The wrist of a small robot is driven by a toothed belt from a motor that lies across the forearm. This plate carries the motor and lets the fitter tension the belt.

- Motor: 40 mm square, 30 mm pilot, four screws M3 on a 46 mm circle, put in from the motor's side through its 5 mm flange.
- Forearm: flat face with four M3 threads, 26 mm apart along the belt and 52 mm across it, centred on the motor. The motor hangs through an opening 44 mm high.
- Belt: 300 mm long, peak pull about 50 N. Allow at least 1.5 mm of adjustment each way.
- Room: a pocket 66 mm high; the pulley's rim starts 9 mm above the face.
- 120 a year, under a closed cover.

Belt pull is only about 50 N, so handling and thread length decide the thickness. 5 mm of 6061 gives the motor's M3 screws ten turns of thread, and leaves 4 mm to the pulley.

The plate is 48 x 60 mm, which leaves 3 mm above and below in the pocket. Its bore takes the motor's 30 mm pilot, so motor and plate move as one. Four slots, 6.5 x 3.4 mm, lie along the belt over the forearm's threads. They give 1.7 mm each way, and every millimetre of it takes up two millimetres of belt.

It is milled from flat bar, pilot side first. Bore, threads and slots are all square to one face, which keeps the pulley in line with the belt.

CAD program (OpenSCAD, mm):

```openscad
// Pitch motor plate.

$fn = 96;
eps = 0.01;

// Servo, 100 W
servo_pilot = 30;
servo_pcd = 46;
servo_m = 3;

// Pitch plate
plate_long = 60;
plate_high = 60;
plate_t = 5;
plate_screws = [26, 52];

clear_3 = 3.4;
slot_long = 6.5;


module oblong(wide, high, r) {
    offset(r) square([wide - 2 * r, high - 2 * r], center = true);
}

module slot_overall(long, d) {
    hull()
        for (i = [-1, 1])
            translate([i * (long - d) / 2, 0]) circle(d = d);
}

// A bore with its lead-in chamfer, up from z = 0.
module seat(d, depth, lead = 0.5) {
    rotate_extrude()
        polygon([
            [0, -eps],
            [d / 2 + lead + eps, -eps],
            [d / 2, lead],
            [d / 2, depth + eps],
            [0, depth + eps]
        ]);
}


difference() {
    linear_extrude(plate_t)
        difference() {
            oblong(plate_long - 12, plate_high, 4);

            for (k = [0 : 3])
                rotate(45 + k * 90)
                    translate([servo_pcd / 2, 0]) circle(d = servo_m);

            for (i = [-1, 1], j = [-1, 1])
                translate([i * plate_screws[0] / 2, j * plate_screws[1] / 2])
                    slot_overall(slot_long, clear_3);  // tensions the belt
        }

    seat(servo_pilot, plate_t);
}
```
